On the first half of a conveyor, goods need a guide along the right side. It sits on the flat top of the right rail, which is 45 mm wide and 13 mm above the rollers.

Measure inward from the rail's outer edge and along from the near end. M6 screws come up through the rail 17 mm in, at 114.3, 622.3 and 1,003.3 mm. The rollers are driven by chain. They end 48 mm in, and the opposite guide is 813 mm in. The half-bed is 1,117.6 mm long, including a 2 mm closing plate at each end of the guide.

Goods are up to 650 mm wide. The guide's top must be 40 to 60 mm above the rollers. Someone may lean on it with 300 N sideways. It has to come off for roller changes. Yearly need: 100.

The guide is a hollow box, open below, folded from 1.5 mm DC01 sheet: 82 mm wide, 36 mm high over the rail, 79 mm high at its inner wall and 1,113.6 mm long between its closing plates. Its top is 49 mm above the rollers. The 82 mm width keeps goods 34 mm inside the roller ends and still leaves 731 mm between the guides.

The outer wall's lower edge turns inward as a 26 mm lip. It rests on the rail and has three holes for M6 weld nuts, so the screws go in from below and the top stays smooth. Pushed inward at the top, it tips about the lip's edge, 9 mm past the screws: 300 x 36/9 = 1,200 N. The three screws share this evenly only if the push is near the middle; at an end, nearly all of it falls on the nearest screw. The lip's bending is to be tested with the push there. The inner wall, 56 mm beyond the lip's edge, must stay off the rollers in that test: it has 2 mm to drop.

The inner wall has no lip. It runs on down between the 60 mm rollers to their middle, 49 + 60/2 = 79 mm from the top, cut out 2 mm clear of each roller and deburred. If it ended in a lip level with the outer one, it would leave 13 mm above the rollers, enough to admit a finger, and the driven rollers could draw the finger in and crush it. A gap of 25 mm would spare a finger, but a hand could still be drawn in from between the rollers. With the longer wall no finger fits between wall and roller, and the guide still lifts off.

The part in OpenSCAD (millimetres):

```openscad
/*
Raised box: the guide, drawn on its side.

x runs down from its top, y along from the near end, and z outward from its inner side to the rail's outer edge.
*/

$fn = 96;
eps = 0.01;

CHAIN_PITCH = 12.7;
PER_BAY = 9;
PITCH = 10 * CHAIN_PITCH;
MID_PITCH = 8 * CHAIN_PITCH;
BAY = (PER_BAY - 1) * PITCH + MID_PITCH;
BAY_ROLLERS = [for (i = [0 : PER_BAY - 1]) MID_PITCH / 2 + i * PITCH];
ROLLER_Y = [for (start = [0, BAY], y = BAY_ROLLERS) start + y];
function behind(n) = ROLLER_Y[n - 1] + PITCH / 2;  // half a pitch behind roller n
COVER_T = 1.5;
CAP_T = 2;
SIDE_H = 121;
PLAIN_RAIL_H = 85;
AXLE_H = 42;
SCALLOP_D = 64;  // 2 mm clear of the 60 mm rollers
BOX_W = 82;
BOX_H = SIDE_H - PLAIN_RAIL_H;
WALL_H = SIDE_H - AXLE_H;  // the inner wall reaches the middle of the rollers
BOX_LIP = 26;
BOX_SCREW_IN = 17;  // the lip is screwed to the rail
BOX_SCREW_Y = [for (n = [1, 5, 8]) behind(n)];
GUARD_NUT_HOLE = 8.2;

BOX_L = BAY - 2 * CAP_T;

// Section of a bar along y, inset from the outside of the box, with its long edges rounded.
module rounded_bar(inset, radius) {
    translate([inset, inset])
        offset(r = radius)
            offset(delta = -radius)
                square([BOX_H - 2 * inset, BOX_W - 2 * inset]);
}

// opening from the inner side to the lip; it takes the lower half of the inner wall, which the longer wall replaces
module opening() {
    translate([BOX_H / 2, -COVER_T])
        square([BOX_H, BOX_W - BOX_LIP + COVER_T]);
}

module scallops() {
    for (y = BAY_ROLLERS)
        translate([WALL_H, y, -eps])
            cylinder(d = SCALLOP_D, h = COVER_T + 2 * eps, $fn = 192);
}

// inner wall, down between the rollers to keep fingers out; its edges are deburred
module wall() {
    translate([BOX_H / 2 - eps, 0])
        square([WALL_H - BOX_H / 2 + eps, COVER_T]);
}

module screw_holes() {
    for (y = BOX_SCREW_Y)
        translate([BOX_H - COVER_T - eps, y, BOX_W - BOX_SCREW_IN])
            rotate([0, 90, 0])
                cylinder(d = GUARD_NUT_HOLE, h = COVER_T + 2 * eps);
}

module section() {
    difference() {
        rounded_bar(0, 2 * COVER_T);
        rounded_bar(COVER_T, COVER_T);
        opening();
    }
    wall();
}

module box() {
    difference() {
        translate([0, CAP_T + BOX_L, 0])
            rotate([90, 0, 0])
                linear_extrude(BOX_L)
                    section();
        scallops();
        screw_holes();
    }
}

box();
```
